Please design the end piece that holds a stack of soft pads on a loading dock. Each bumper has two, one at each end of the stack, so we need 8,000 a year.

Take the corner where the concrete face meets the stack's end face as datum: x along the wall away from the stack, y out from the wall, z from mid-height.

- Anchors: 19 mm, at x = 50.8, z = ±63.5, with washers 50.8 mm across.
- Rods: 19.05 mm, parallel to x, at y = 47.6, z = ±63.5. Blows drive them toward the wall, and they mustn't shift. Their fastenings, up to 33 mm across, sit on your outer face: welds at one end of the stack, nuts at the other.
- Room: x up to 93, y up to 81, z within ±127.

The stack presses outward with up to 8 kN, held by the two rods. Trailer drag adds 1.25 kN vertically at each rod, and 1.3 kN away from the wall at one of them. It lives outdoors and must be cheap.

The piece joins two faces at right angles, so a length of rolled steel angle does the job with no bending or welding of its own. I use 76.2 × 76.2 × 7.94 mm in S355, sawn to 250 mm, drilled, deburred and painted. The piece that has the rods welded to it is painted only after welding.

The 76.2 mm leg leaves 14.3 mm of steel outside the anchor holes and stays inside the 81 mm limit. The vertical drag also tips the piece, which adds 2.5 kN × 47.6 / 127 = 0.9 kN to the 1.3 kN pull. The 2.2 kN bends the wall leg over 46.8 mm. Across half the length, less the anchor hole, that is about 95 MPa, which leaves strength for the clamping load and hard blows.

Anchor holes are 22.2 mm, giving the fitter 3.2 mm of play. Rod holes are 20.64 mm and centred at y = 48.4, not 47.6, so each rod already rests on the wall side of its hole and can't shift under a blow.

All holes are symmetric about mid-height. Turned end for end, the same piece fits the other end of the stack. The inner corners of both toes have a 3 mm radius.

The model, in FreeCAD:

```python
"""Angle. Heel on the z axis, wall leg along x, clamping leg along y. Turned end for end, it serves the other side."""

import math

import FreeCAD as App
import Part
from FreeCAD import Vector

INCH = 25.4
ROW_PITCH = 5 * INCH  # between the two tie rods, and between the two anchors of an angle
ROWS = (ROW_PITCH / 2, -ROW_PITCH / 2)
ROD_GAUGE = 1.875 * INCH  # rod axis from the dock face
ROD_D = 3 / 4 * INCH
ROD_HOLE = 13 / 16 * INCH
LEG = 3 * INCH
ANGLE_T = 5 / 16 * INCH
ANGLE_L = 250  # 2 mm inside the room at each end
TOE_R = 3
ANCHOR_GAUGE = 2 * INCH  # from the heel; the four anchors stand on 10 x 5 in
ANCHOR_HOLE = 7 / 8 * INCH  # takes a 3/4 in wedge anchor
ROD_HOLE_GAUGE = ROD_GAUGE + (ROD_HOLE - ROD_D) / 2  # the rods lie at the dock side of their holes, where a blow drives them


def toe(x, y):
    """Quarter round inside the corner x, y, from its x side to its y side."""
    inset = TOE_R * (1 - math.sqrt(0.5))
    return Part.Arc(
        Vector(x, y - TOE_R, -ANGLE_L / 2),
        Vector(x - inset, y - inset, -ANGLE_L / 2),
        Vector(x - TOE_R, y, -ANGLE_L / 2),
    ).toShape()


def line(x1, y1, x2, y2):
    return Part.LineSegment(Vector(x1, y1, -ANGLE_L / 2), Vector(x2, y2, -ANGLE_L / 2)).toShape()


profile = Part.Wire([
    line(0, 0, LEG, 0),
    line(LEG, 0, LEG, ANGLE_T - TOE_R),
    toe(LEG, ANGLE_T),
    line(LEG - TOE_R, ANGLE_T, ANGLE_T, ANGLE_T),
    line(ANGLE_T, ANGLE_T, ANGLE_T, LEG - TOE_R),
    toe(ANGLE_T, LEG),
    line(ANGLE_T - TOE_R, LEG, 0, LEG),
    line(0, LEG, 0, 0),
])
angle = Part.Face(profile).extrude(Vector(0, 0, ANGLE_L))

for row in ROWS:
    angle = angle.cut(Part.makeCylinder(ANCHOR_HOLE / 2, ANGLE_T, Vector(ANCHOR_GAUGE, 0, row), Vector(0, 1, 0)))
    angle = angle.cut(Part.makeCylinder(ROD_HOLE / 2, ANGLE_T, Vector(0, ROD_HOLE_GAUGE, row), Vector(1, 0, 0)))

result = angle
Part.show(result)
```
